- Carries an air cylinder on a robot's hip and lets it rock about the hip axis by some 30°.
- Datum: the hip axis where it crosses the cylinder's axis.
- Cylinder: 75.5 mm square; its front face lies 10 mm from the hip axis. Four M8 threads on a 56.5 mm square, screws put in from the far side.
- Its rod, 18 mm across at the thickest, passes through along the cylinder's axis.
- Two stub axles on the hip axis, 12 mm across, reach in to 31 mm from the datum. They run in bushes 14 mm outside, with flanges 20 mm wide and 1 mm thick; shoulders stand at 39.6 mm each side.
- A fixed bar's nearest corner is 41.2 mm from the hip axis.
- Load: 1,870 N push, 1,750 N pull.
- Four a year, two in each robot.

Each axle takes half the push, 935 N, or about 9 MPa in its bush, so 6061 is enough. The block is milled, 77 mm square and 20 mm thick, with 5 mm corner radii.

The width comes from the axles' shoulders: 38.5 mm each side plus the bush's 1 mm flange leaves 0.1 mm of play. The thickness puts the cylinder's face 10 mm from the axis and leaves 3 mm of metal above and below the 14 mm seats. When the block rocks, its edge sweeps a radius of 39.8 mm and passes the fixed bar with 1.4 mm to spare.

Both seats are reamed in line, since a step between them would make the cylinder bind. A 24 mm hole in the middle gives the rod 3 mm all round, and the axles end well outside it. Four 9 mm holes take the cylinder's screws.

CAD program (CadQuery, mm):

```python
"""Trunnion block."""

import cadquery as cq

LEAD_IN = 0.5
CLEARANCE = {3: 3.4, 4: 4.5, 5: 5.5, 6: 6.6, 8: 9, 10: 11}
TRUNNION_SEAT = 14
BARREL_SCREWS = 56.5
BLOCK_W, BLOCK_T, BLOCK_R, BLOCK_HOLE = 77, 20, 5, 24


def block_blank():
    return cq.Workplane("XY").box(BLOCK_W, BLOCK_W, BLOCK_T).edges("|Z").fillet(BLOCK_R)


block = (
    block_blank()
    .faces(">Z")
    .workplane(origin=(0, 0, 0))
    .hole(BLOCK_HOLE)
    .faces(">Z")
    .workplane(origin=(0, 0, 0))
    .rarray(BARREL_SCREWS, BARREL_SCREWS, 2, 2)
    .hole(CLEARANCE[8])
    .faces(">Y")
    .workplane(origin=(0, 0, 0))
    .hole(TRUNNION_SEAT)
)

# A chamfer on the mouth of each trunnion seat.
block = block.faces("<Y or >Y").edges("%CIRCLE").chamfer(LEAD_IN)

result = block
```
